The front skin of a dispenser's keypad is what operators touch and wipe with 70% ethanol, so no liquid may get past it to the switches. Yearly need: 1,000.

Take the confirm key's centre as datum, x right and y up the panel. Small keys: (±41, 16), (±23, 27), (0, 32.5). Large keys: (0, 0), (±24.5, 0), (0, ±16). Under each stands a switch stem 2 mm thick, which ends 0.75 mm above the spacer on which the skin lies and travels 0.25 mm at 1.6 N; pressed through the skin, a key takes about 4 N. The spacer has a 12.9 mm hole round every stem.

The skin lies in a recess of x ±51.2, y -27.2 to 135.5, with 0.3 mm of depth left above the spacer. The display shows through a board opening of x ±37, y 54 to 110. A clear pane behind the skin covers x ±41, y 50 to 114.

One unbroken film over all ten keys keeps wiping liquid out, where separate buttons would leave gaps. It is PET, which stands ethanol, and 0.3 mm thick, so it lies flush in its recess and still flexes under a finger.

The stems stand 0.75 mm above the spacer, so a flat film would hold every switch down. Each key is therefore a raised dome with a hollow 0.85 mm deep, which leaves 0.1 mm over the stem. The domes are thermoformed, and their 45° flanks release from the tool and let the film stretch gently.

Small keys are 12 mm across and large ones 14 mm. At 16 mm spacing, two large domes keep 2 mm of flat film between them.

After forming, the outline is trimmed to 102 x 162 mm, which fits the recess. The display's window is cut out at 74 x 56 mm. The clear pane behind it then has a 4 mm border all round on which the film can be bonded tight.

The model, in FreeCAD:

```python
"""Overlay. The origin lies 34 mm below the confirm key's centre, on the front face of the flat film; x points right, y up the panel, z toward the finger."""

import FreeCAD as App
import Part
from FreeCAD import Vector

FILM = 0.3
EMBOSS = 0.85
PAD_X, PAD_Y, WINDOW = 51, (7, 169), (-37, 37, 88, 144)
KEYS = {"shake": (-41, 50, 12), "empty": (-23, 61, 12), "prime": (0, 66.5, 12), "stop": (23, 61, 12), "start": (41, 50, 12),
        "left": (-24.5, 34, 14), "up": (0, 50, 14), "confirm": (0, 34, 14), "down": (0, 18, 14), "right": (24.5, 34, 14)}


def rect(x0, x1, y0, y1, r, z0, z1):
    """A plate from z0 to z1 with its upright edges rounded to r."""
    box = Part.makeBox(x1 - x0, y1 - y0, z1 - z0, Vector(x0, y0, z0))
    upright = [e for e in box.Edges if e.BoundBox.ZLength > (z1 - z0) / 2]
    return box.makeFillet(r, upright)


def disc(x, y, d, z0, z1):
    """A disc from z0 to z1 that narrows at 45 degrees on the way."""
    return Part.makeCone(d / 2, d / 2 - (z1 - z0), z1 - z0, Vector(x, y, z0))


pad = rect(-PAD_X, PAD_X, *PAD_Y, 2, -FILM, 0)
domes = [disc(x, y, d, 0, EMBOSS) for x, y, d in KEYS.values()]
hollows = [disc(x, y, d - 0.2, -FILM, EMBOSS - FILM) for x, y, d in KEYS.values()]
window = rect(*WINDOW, 1, -1, 1)

overlay = pad.multiFuse(domes).removeSplitter()
overlay = overlay.cut(hollows + [window])

result = overlay.removeSplitter()
Part.show(result)
```
